- Carries the left edge of a pull-out keyboard tray on a ball slide. The user also draws the tray out by this piece's front end; there is no handle.
- Datum: the slide's front end and mid-height.
- Slide: 350 long, 35 high, with screw holes 35, 175 and 315 back. It suits a gap of 12 to 13 to the cabinet's wall.
- Tray board: 15 thick, its end 27.5 from that wall, its middle 7 down. It runs from 1 to 386 back, with connectors at 49.5 and 337.5 and dowels at 97.5 and 289.5.
- A 15 thick back piece follows, with a dowel at 393.5, 7 down, and a screw pilot at 393.5, 8.5 up.
- Load: half of the tray's own 4.5 kg and the 100 N laid on it, 72 N, with the slide 260 out.
- 10,000 a year.

The board's end is 27.5 from the wall and the slide wants about 12.5, so 15 mm board fits exactly. I make the side 36 high, 1 mm more than the slide, and 401 long, to cover the back piece.

The front end is the handle, so its upper corner is rounded to 20 mm for the fingers. It stands 1 mm ahead of the board.

The side is MDF, ripped, bored and painted. The inner face has two 5 mm bolt holes and three 6 mm dowel holes, 12 deep, all on the board's centre plane. The outer face has three 2.8 mm pilots for the slide, also 12 deep, so neither set breaks through. They sit at other places along the length than the bolts and dowels. A countersunk hole at the rear takes a screw into the back piece, its head flush so that it passes the slide as the tray is drawn out.

CAD program (OpenSCAD, mm):

```openscad
/* Left tray side, drawn about the middle of its block: x toward the tray, y back, z up.
   The slide's front end is at y = -200.5 and its mid-height at z = -0.5. */

$fn = 96;
eps = 0.01;

BOARD = 15;
RAIL_H = 36;
TRAY_D = 401;
TRAY_BOARD_D = 385;
TRAY_NOSE = 20;  // it is drawn out by its sides' noses, or by a hand laid on it
TRAY_UP = 3;
BOLT_HOLE = 5;
DOWEL_D = 6;
FACE_DEEP = 12;
SLIDE_H = 35;
SLIDE_DX = [35, 175, 315];
PILOT = 2.8;  // for a wood screw of 4
SCREW_HOLE = 4 + 0.5;
SCREW_HEAD = 2 * 4;
TRAY_FRONT = -TRAY_D / 2;
TRAY_REAR = TRAY_D / 2;
TRAY_Z = -RAIL_H / 2;
SLIDE_Z = TRAY_Z + SLIDE_H / 2;
TRAY_Y = TRAY_REAR - BOARD - TRAY_BOARD_D / 2;
TRAY_MID = TRAY_Z + TRAY_UP + BOARD / 2;

function pair(offset, middle = 0) = [middle - offset, middle + offset];

// Hole positions, each [y, z].
TRAY_CAMS = [for (y = pair(144, TRAY_Y)) [y, TRAY_MID]];
TRAY_DOWELS = [for (y = concat(pair(96, TRAY_Y), [TRAY_REAR - BOARD / 2])) [y, TRAY_MID]];
TRAY_SIDE_SCREWS = [[TRAY_REAR - BOARD / 2, TRAY_Z + 26]];
RUNNER_SCREWS = [for (x = SLIDE_DX) [TRAY_FRONT + x, SLIDE_Z]];

// The board, with its top front corner rounded to a nose.
module board() {
    rotate([90, 0, 90])
        linear_extrude(height = BOARD, center = true)
            polygon(concat(
                [[TRAY_FRONT, TRAY_Z], [TRAY_REAR, TRAY_Z], [TRAY_REAR, -TRAY_Z]],
                [for (a = [90:2:180])
                    [TRAY_FRONT + TRAY_NOSE + TRAY_NOSE * cos(a),
                     -TRAY_Z - TRAY_NOSE + TRAY_NOSE * sin(a)]]
            ));
}

// Blind holes from the face toward the tray.
module inner_holes(points, d) {
    for (p = points)
        translate([BOARD / 2 - FACE_DEEP, p[0], p[1]])
            rotate([0, 90, 0])
                cylinder(d = d, h = FACE_DEEP + eps);
}

// Holes from the face toward the slide.
module outer_holes(points, d, depth) {
    for (p = points)
        translate([-BOARD / 2 - eps, p[0], p[1]])
            rotate([0, 90, 0])
                cylinder(d = d, h = depth + eps);
}

// 90 degree countersinks in the face toward the slide.
module outer_sinks(points, d) {
    for (p = points)
        translate([-BOARD / 2 - eps, p[0], p[1]])
            rotate([0, 90, 0])
                cylinder(r1 = d / 2 + eps, r2 = 0, h = d / 2 + eps);
}

difference() {
    board();

    // The face side of a joint.
    inner_holes(TRAY_CAMS, BOLT_HOLE);
    inner_holes(TRAY_DOWELS, DOWEL_D);

    outer_holes(RUNNER_SCREWS, PILOT, FACE_DEEP);
    outer_holes(TRAY_SIDE_SCREWS, SCREW_HOLE, BOARD + eps);
    outer_sinks(TRAY_SIDE_SCREWS, SCREW_HEAD);
}
```
